We need a folding propeller blade for a spraying drone, for rotors that turn anticlockwise seen from above. Two blades make a rotor. Each pivots about a vertical steel bush of 12 mm outside diameter, 36 mm from the rotor's axis, between 26 mm washers that stand 11.5 mm apart and press on it with 570 N.

A pair must lift 100 N at 2,900 rpm in hover and 220 N at 4,300 rpm for seconds, on no more than 8.5 N m. The next rotor's axis is 1,210 mm away, so tips must stay within 550 mm of their own. Expect pesticide, grit and sun. 2,000 a year, and we can't mould carbon-filled plastics.

A large, slow rotor lifts with least power, so the tip is 440 mm from the axis, which still leaves a wide gap to the next rotor. The chord grows to 70 mm, 115 mm out from the pivot, and falls to 19 mm at the tip. Pitch drops from 19° to 7°, as the outer part moves faster.

Without carbon, PA6-GF30 is the stiff choice, and the root is sized for it. About 90 g centred 185 mm out pulls 3.4 kN at 4,300 rpm. The eye is 34 mm across and 11.5 mm thick, with a mean 15 MPa beside the bore and an estimated peak of about 50 MPa at its edge; the neck sees about 19 MPa. Bending under lift comes on top and needs a spin test.

So thick a root would sink and hold voids, so a 2 mm ring groove in each face and three grooves under the neck leave walls of 4 to 5 mm. Beside the two outer grooves the neck is still up to 6 mm thick, so the first mouldings should be cut open there to look for voids. The gate is on a small flat at the root, so that the fibres lie along the blade.

CAD program (FreeCAD, mm):

```python
"""CCW blade. The origin is on the pivot's axis, 36 mm from the rotor's, and halfway up the eye; x points out along the blade, z up."""

import math
import FreeCAD as App
import Part
from FreeCAD import Vector

ROOT_D, ROOT_T = 34, 11.5  # it bears the blade's pull of 3.4 kN at full speed
ROOT_CORE, ROOT_WALL, NECK_CORES, NECK_CORE_X = 2, 4.2, (-3.6, 3.1, 9.8), (24, 46, 66)  # grooves that keep the root's walls even: width, wall left, and where they run under the neck
BUSH_D = 12
BLADE_ROWS = [(8, 27, 0, 10.6, 0), (24, 31, 0, 9.6, 3), (46, 44, -2, 7.4, 14), (75, 62, -4, 5.4, 19), (115, 70, -4, 4.4, 17), (170, 65, -2, 4, 13.5),
              (240, 55, 0, 3.5, 10.5), (310, 44, 2, 3, 8.5), (370, 32, 3, 2.4, 7.5), (404, 19, 1, 2, 7)]


def tan(degrees):
    return math.tan(math.radians(degrees))


def polygon(points):
    """The closed wire through the points."""
    return Part.makePolygon(points + points[:1])


def spline(points):
    """The smooth edge through the points, evenly parametrised."""
    curve = Part.BSplineCurve()
    curve.interpolate(Points=points, Parameters=[float(i) for i in range(len(points))])
    return curve.toShape()


def turned(profile):
    """The solid of a profile of (radius, length) points, about z."""
    face = Part.Face(polygon([Vector(r, 0, h) for r, h in profile]))
    return face.revolve(Vector(0, 0, 0), Vector(0, 0, 1), 360)


GATE_FLAT = 0.25 - ROOT_D / 2


def aerofoil(row, hand):
    """The upper and lower points of a blade's section, from the leading edge; hand 1 turns anticlockwise from above."""
    x, chord, middle, thick, pitch = row
    stations = [(0, 0), (0.02, 0.36), (0.08, 0.68), (0.2, 0.94), (0.35, 1), (0.55, 0.87), (0.75, 0.62), (0.9, 0.38), (0.98, 0.2), (1, 0)]
    camber = chord * pitch / 100
    point = lambda s, t: Vector(x, hand * (middle + chord * (0.5 - s)), chord * (0.42 - s) * tan(pitch) + camber * (s * (1 - s) - 0.2) + t * thick / 2)
    return [point(s, t) for s, t in stations], [point(s, -t) for s, t in stations]


def blade_root(hand):
    """The eye that turns on the bush, with a flat for the gate."""
    bore, r, t = BUSH_D / 2 + 0.1, ROOT_D / 2, ROOT_T / 2
    eye = turned([(bore, 0), (bore + 0.05, -t), (r - 0.3, -t), (r, 0), (r - 0.3, t), (bore + 0.05, t)])
    # the seam of the outer faces lies where the middle groove takes it away
    seam = hand * math.degrees(math.asin(NECK_CORES[1] / r))
    eye = eye.rotated(Vector(0, 0, 0), Vector(0, 0, 1), seam)
    return eye.cut(Part.makeBox(ROOT_D, 2 * ROOT_D, 2 * ROOT_T, Vector(GATE_FLAT - ROOT_D, -ROOT_D, -ROOT_T)))


def blade_cores(hand):
    """What the upper and the lower half of the mould take out of the root: a ring each from the eye, and grooves under the neck."""
    r, w, far = (BUSH_D + ROOT_D) / 4, ROOT_CORE / 2, ROOT_T
    upper, lower = ([turned([(r - w, s * ROOT_WALL / 2), (r + w, s * ROOT_WALL / 2), (r + w + 0.2, s * far), (r - w - 0.2, s * far)])] for s in (1, -1))

    def floor(x, y):
        a, b = next(pair for pair in zip(BLADE_ROWS, BLADE_ROWS[1:]) if x <= pair[1][0])
        back = aerofoil([p + (q - p) * (x - a[0]) / (b[0] - a[0]) for p, q in zip(a, b)], 1)[0]
        p, q = next(pair for pair in zip(back, back[1:]) if y >= pair[1].y)
        return p.z + (q.z - p.z) * (y - p.y) / (q.y - p.y) - ROOT_WALL
    for y in NECK_CORES:
        stations, leans = (math.sqrt((ROOT_D / 2 - w) ** 2 - y ** 2), *NECK_CORE_X), (-0.2, 0, 0, 0.2)
        lower.append(Part.makeLoft([polygon([Vector(x, hand * (y - w), floor(x, y)), Vector(x, hand * (y + w), floor(x, y)),
                                             Vector(x + lean, hand * (y + w + 0.2), -far), Vector(x + lean, hand * (y - w - 0.2), -far)])
                                    for x, lean in zip(stations, leans)], True, True))
    return upper, lower


hand = 1

sections = [Part.Wire([spline(side) for side in aerofoil(row, hand)]) for row in BLADE_ROWS]
upper, lower = blade_cores(hand)
piece = Part.makeLoft(sections, True, False, False, 8)
piece = piece.fuse(blade_root(hand))
piece = piece.cut(upper + lower)

result = piece
Part.show(result)
```
